We need a fixed grip on the table top by which one person steers a wheeled cabinet of up to 300 kg. Quantity is 25 a year, one each.

Datum is the table surface, midway between two 6.6 mm clearance holes that lie 100 mm apart along Y. The table there is 14.5 mm thick steel and can be reached from below. An emergency stop stands next to the grip: its collar is 54 mm across, centred at X = 54, Y = 6, and a hand must still be able to hit it freely.

The user may pull with 300 N in any direction, including square to the line of the holes. Hands are often oily, and the surface is wiped with cleaner every day.

A plain bow over the two holes is enough, bent from 12 mm rod in 304 stainless and polished so that oil and cleaner do no harm. It needs no tool beyond a standard bender.

The hand sets the size: 88 mm between the legs takes four fingers, and 38 mm under the bar clears the knuckles. The bends have an 18 mm centreline radius, one and a half times the rod. The rod's edge stays 21 mm from the stop's collar.

A pull square to the bow is the worst case. Each leg sees 150 N × 44 mm = 6.6 N m at its foot. The section there, less the M6 thread, has a modulus of about 159 mm³, so the stress is about 42 MPa.

Both feet are tapped M6, 12 mm deep, and screwed from below, which leaves nothing on top to catch dirt.

CAD program (build123d, mm):

```python
"""Bow handle."""

from dataclasses import dataclass
from functools import cache
from build123d import *

HANDLE_SPAN = 100
HANDLE_H = 44
HANDLE_D = 12
HANDLE_BEND = 18
PITCH = {2: 0.4, 3: 0.5, 4: 0.7, 5: 0.8, 6: 1, 8: 1.25, 10: 1.5, 12: 1.75}
TAP_DRILL = {2: 1.6, 3: 2.5, 4: 3.3, 5: 4.2, 6: 5, 8: 6.8, 10: 8.5, 12: 10.2}
FLIP = Rot(180, 0, 0)


@dataclass
class Holes:
    """A pattern of like holes. Each spot lies on the face, with its z out of the work."""
    spots: list
    d: float
    depth: float
    tap: float = 0
    tap_depth: float = 0
    sink: float = 0
    bore: float = 0
    bore_depth: float = 0
    reamed: bool = False
    through: bool = True
    pitch: float = 0  # of a fine thread


def tapped(size, depth, spots):
    return Holes(spots, TAP_DRILL[size], depth + 3 * PITCH[size], tap=size, tap_depth=depth, through=False)


def drill(*patterns):
    """Cuts the patterns into the piece that is being built."""
    for holes in patterns:
        with Locations(*holes.spots):
            if holes.bore:
                CounterBoreHole(holes.d / 2, holes.bore / 2, holes.bore_depth, holes.depth)
            if holes.sink:
                CounterSinkHole(holes.d / 2, holes.sink / 2, holes.depth, 90)
            elif holes.depth > holes.tap_depth and not holes.bore:
                Hole(holes.d / 2, holes.depth)
            if holes.tap:
                Hole(holes.tap / 2, holes.tap_depth)


def handle_holes():
    return [tapped(6, 12, [Pos(0, side * HANDLE_SPAN / 2) * FLIP for side in (-1, 1)])]


@cache
def make_handle():
    with BuildPart() as handle:
        with BuildLine(Plane.YZ):
            FilletPolyline((-HANDLE_SPAN / 2, 0), (-HANDLE_SPAN / 2, HANDLE_H), (HANDLE_SPAN / 2, HANDLE_H), (HANDLE_SPAN / 2, 0), radius=HANDLE_BEND)
        with BuildSketch():
            with Locations((0, -HANDLE_SPAN / 2)):
                Circle(HANDLE_D / 2)
        sweep()
        drill(*handle_holes())
    return handle.part


result = make_handle()
```
